- Large wheel of a servo's third gear; 30,000 a year.
- Datum: its underside, on its own axis.
- Driven at 29:9 by a steel pinion 9.5 mm away: module 0.5, 20 degrees, shift +0.35, teeth from -0.5 to 3.2.
- It turns a steel pinion on the same axis. That pinion's stub runs from 0 to 3.2: ten teeth, module 0.5, shift +0.4, cut to 5.3 mm across.
- The output shaft, 6.6 mm across, passes 11 mm away.
- The output's wheel lies 0.4 mm below the datum; a thrust bush lies at 3.4.
- 0.68 N m at stall; about 280 rpm in free running. Greased.

The output shaft sets the limit on diameter: its surface is 7.7 mm from this axis. Twenty-nine teeth of module 0.5, shifted by -0.35 to suit the pinion, come to 15.0 mm across the tips and clear the shaft by 0.2 mm.

Of the 3.8 mm between the neighbours, 3.2 mm goes into tooth width and the rest is clearance. At stall the teeth carry 0.68 / 0.00725 = 94 N, so the roots see 94 / (3.2 x 0.5 x 0.23) = 255 MPa, about half the yield of 7075-T6. The flanks are the weaker point: repeated stalls may bed them in, even with hard anodising.

A plain press fit would have to carry 0.68 N m by friction. Instead the centre is drilled 4.5 mm and broached to the pinion's tooth shape, 0.03 mm tight at the tips. The blank is parted from bar and the teeth are hobbed.

CAD program (FreeCAD, mm):

```python
"""Wheel 3."""

import FreeCAD as App
import Part
from FreeCAD import Vector
from math import acos, cos, pi, radians, sin, tan

PRESSURE_ANGLE, ROOT_ROUND = 20, 0.3  # the roots are round to this height, in modules
BACKLASH = 0.015
ANODISED = 0.07
# teeth: module, count, shift, thinned, topped
WHEEL_3 = (0.5, 29, -0.35, ANODISED, 0.15)
PINION_3 = (0.5, 10, 0.4, BACKLASH, 0.05)
WHEEL_3_T = 3.2
PRESS = 0.03
STUB_3_D = 5.3


def polar(radius, angle):
    return Vector(radius * cos(angle), radius * sin(angle), 0)


def tip_d(teeth):
    module, count, shift, _, topped = teeth
    return module * (count + 2 + 2 * shift) - topped


def gear_face(teeth, across=None):
    """Involute teeth, the first on +X; across cuts their tips down to that diameter."""
    module, count, shift, thinned, _ = teeth
    pitch_r, angle = module * count / 2, radians(PRESSURE_ANGLE)
    base_r, root_r, tip_r = pitch_r * cos(angle), pitch_r + (shift - 1.25) * module, (across or tip_d(teeth)) / 2
    involute = lambda a: tan(a) - a
    half = lambda r: (pi / 2 + 2 * shift * tan(angle)) / count - thinned / (2 * pitch_r) + involute(angle) - involute(acos(min(base_r / r, 1)))
    foot_r = root_r + ROOT_ROUND * module
    start_r = max(base_r, foot_r)
    if start_r - foot_r < 0.1 * module:
        foot_r = start_r
    flank = (start_r, (start_r + tip_r) / 2, tip_r)
    edges, step = [], 2 * pi / count
    for k in range(count):
        at = k * step
        if foot_r < start_r:
            edges.append(Part.LineSegment(*(polar(r, at - half(r)) for r in (foot_r, start_r))).toShape())
        edges.append(Part.Arc(*(polar(r, at - half(r)) for r in flank)).toShape())
        edges.append(Part.Arc(*(polar(tip_r, at + side * half(tip_r)) for side in (-1, 0, 1))).toShape())
        edges.append(Part.Arc(*(polar(r, at + half(r)) for r in reversed(flank))).toShape())
        if foot_r < start_r:
            edges.append(Part.LineSegment(*(polar(r, at + half(r)) for r in (start_r, foot_r))).toShape())
        edges.append(Part.Arc(polar(foot_r, at + half(foot_r)), polar(root_r, at + step / 2), polar(foot_r, at + step - half(foot_r))).toShape())
    return Part.Face(Part.Wire(edges))


def pilot_d(teeth):
    """The drilled hole in a pinion's wheel, which clears the fillets at the pinion's roots."""
    module, count, shift, _, _ = teeth
    return round(module * (count - 2.5 + 2 * (shift + ROOT_ROUND)) + 0.08, 1)


def socket(part, teeth, stub_d, depth):
    """The drilled and broached hole that a pinion's stub is pressed into."""
    drilled = part.cut(Part.makeCylinder(pilot_d(teeth) / 2, depth))
    return drilled.cut(gear_face(teeth, stub_d - PRESS).extrude(Vector(0, 0, depth)))


wheel = gear_face(WHEEL_3).extrude(Vector(0, 0, WHEEL_3_T))
wheel = socket(wheel, PINION_3, STUB_3_D, WHEEL_3_T)

result = wheel
Part.show(result)
```
